A relay's coil of 142 ampere-turns needs its magnetic core. Take the upper face of the iron frame's foot as zero.

The foot is 1.6 thick and has a 2.8 hole; under it there is a free recess 4.4 across and 0.6 deep. The coil former stands on the foot. Its bore is 3.7 at mid-height and opens slightly to both ends, and its top is at 18.6. The core must hold the former down and fix it to the frame for good.

The pole face belongs at 19.0. An iron armature, 8.8 wide and hinged 7.25 to one side of the axis, stands 0.8 above the pole's centre when open. It closes onto the far rim 100,000 times. The pull across the open gap decides whether the relay works at low voltage. We use 5,000,000 a year.

A round part with a head, a shank and a thinner tail suits cold heading, which wastes no metal. The material is low-carbon magnetic iron, annealed after heading and nickel plated.

The shank is 3.6 mm, which leaves 0.05 mm a side at the bore's narrowest point. Its shoulder sits on the foot at zero. The head is 6.7 mm across and 0.4 mm thick. Its 35 mm² face is 3.5 times the shank's section, which raises the pull across the open gap, and its underside at 18.6 mm holds the former down. The upper rim is rounded by 0.15 mm where the armature lands.

The tail fills the 2.8 mm hole and is upset below the foot to 3.8 × 0.4 mm. That clamps the shoulder tight and leaves 0.2 mm to the recess's bottom.

CAD program (CadQuery, mm):

```python
"""Core. Origin at the shoulder, which the staked tail clamps to the yoke's foot."""

import cadquery as cq

FLOOR_Z = 1.7
YOKE_T = 1.6
POLE_Z = 22.3
POLE_D = 6.7
POLE_T = 0.4
CORE_D, CORE_HOLE_D, CORE_TAIL_D, STAKE_D, STAKE_H = 3.6, 2.8, 2.7, 3.8, 0.4
CORE_Z = FLOOR_Z + YOKE_T


def rivet_tail(d, grip, upset_d, upset_h, blank_d=None):
    """A shank that points down through a grip and is upset there; its blank is a plain rod of the same volume."""
    if blank_d:
        blank_length = (grip * d ** 2 + upset_h * upset_d ** 2) / blank_d ** 2
        return cq.Workplane("XY").circle(blank_d / 2).extrude(-blank_length)
    return (
        cq.Workplane("XY")
        .circle(d / 2)
        .extrude(-grip)
        .faces("<Z")
        .workplane()
        .circle(upset_d / 2)
        .extrude(upset_h)
    )


staked = True

length = POLE_Z - POLE_T - CORE_Z
core = (
    cq.Workplane("XY")
    .circle(CORE_D / 2)
    .extrude(length)
    .faces(">Z")
    .workplane()
    .circle(POLE_D / 2)
    .extrude(POLE_T)
    .edges(">Z")
    .fillet(0.15)
    .union(rivet_tail(CORE_HOLE_D, YOKE_T, STAKE_D, STAKE_H, None if staked else CORE_TAIL_D))
    .edges("<Z")
    .chamfer(0.3)
)

result = core
```
